Two chain strands of a pallet conveyor must turn together, and this part carries the torque from one to the other: 5 N m in normal running at about 47 rpm, and 17 N m at the limit of the couplings. A claw coupling hub sits at each end, 25 mm long with a keyed 20 H7 bore and a 6 mm keyway, its inner face 130 mm and its claw-side face 155 mm from the middle; the hubs must slide along the part during assembly. Fixed screw heads lie 15 mm from its axis between the hubs, and we need 80 a year for indoor use.

The hub bores ask for 20 mm, and the screw heads 15 mm from the axis leave room for a radius of 10. So I use bright C45 bar, 20 h9, as it comes. It slides in an H7 bore, and the diameter needs no turning.

The length is 310 mm, which brings each end level with the claw side of its hub. Two keyways for 6 x 6 x 20 keys are milled 142.5 mm from the middle, centred under the 25 mm hubs. Both lie on the same side of the shaft.

Torsion is small: at 17 N m the plain section sees 16 × 17,000/(π × 20³) = 11 MPa, which leaves ample margin for the 3.5 mm deep keyways.

The ends are faced and chamfered 1 mm, so that the hubs start easily. The shaft is then blackened against rust.

CAD program (build123d, mm):

```python
"""Connecting shaft. Joins the two chain strands of a conveyor, so that they turn together."""

from build123d import *

STRAND_X = 235
SHAFT_D = 20
HEAD_W = 70
SHAFT_END = HEAD_W / 2 + 4
KEYS = {14: (5, 5, 3, 2.3), 20: (6, 6, 3.5, 2.8), 25: (8, 7, 4, 3.3)}  # DIN 6885: width, height, depth in shaft and hub
LINK_HUB_L = 25
LINK_GAP = 16
LINK_KEY_L = 20
STUB_END = SHAFT_END + LINK_HUB_L
LINK_L = 2 * (STRAND_X - STUB_END - LINK_GAP)
LINK_KEYS = [s * (LINK_L - LINK_HUB_L) / 2 for s in (-1, 1)]
X = Vector(1, 0, 0)
Z = Vector(0, 0, 1)
CUT = Mode.SUBTRACT


def outline(points, radius=0, plane=Plane.XY):
    with BuildSketch(plane) as sketch:
        with BuildLine():
            Polyline(*points, close=True)
        make_face()
        if radius:
            fillet(sketch.vertices(), radius)
    return sketch.sketch


def oblong(length, width, plane, turn=0):
    with BuildSketch(plane) as sketch:
        SlotOverall(length, width, rotation=turn)
    return sketch.sketch


def turn(*points, mode=Mode.ADD):
    """Revolves a half section of (radius, z) points about z."""
    revolve(outline(points, plane=Plane.XZ), Axis.Z, mode=mode)


def shaft_keyway(d, z, length):
    width, _, depth, _ = KEYS[d]
    extrude(oblong(length, width, Plane((d / 2 - depth, 0, z), x_dir=Z, z_dir=X)), depth + 1, mode=CUT)


r, end = SHAFT_D / 2, LINK_L / 2
with BuildPart() as part:
    turn((0, -end), (r - 1, -end), (r, 1 - end), (r, end - 1), (r - 1, end), (0, end))
    for z in LINK_KEYS:
        shaft_keyway(SHAFT_D, z, LINK_KEY_L)

result = part.part
```
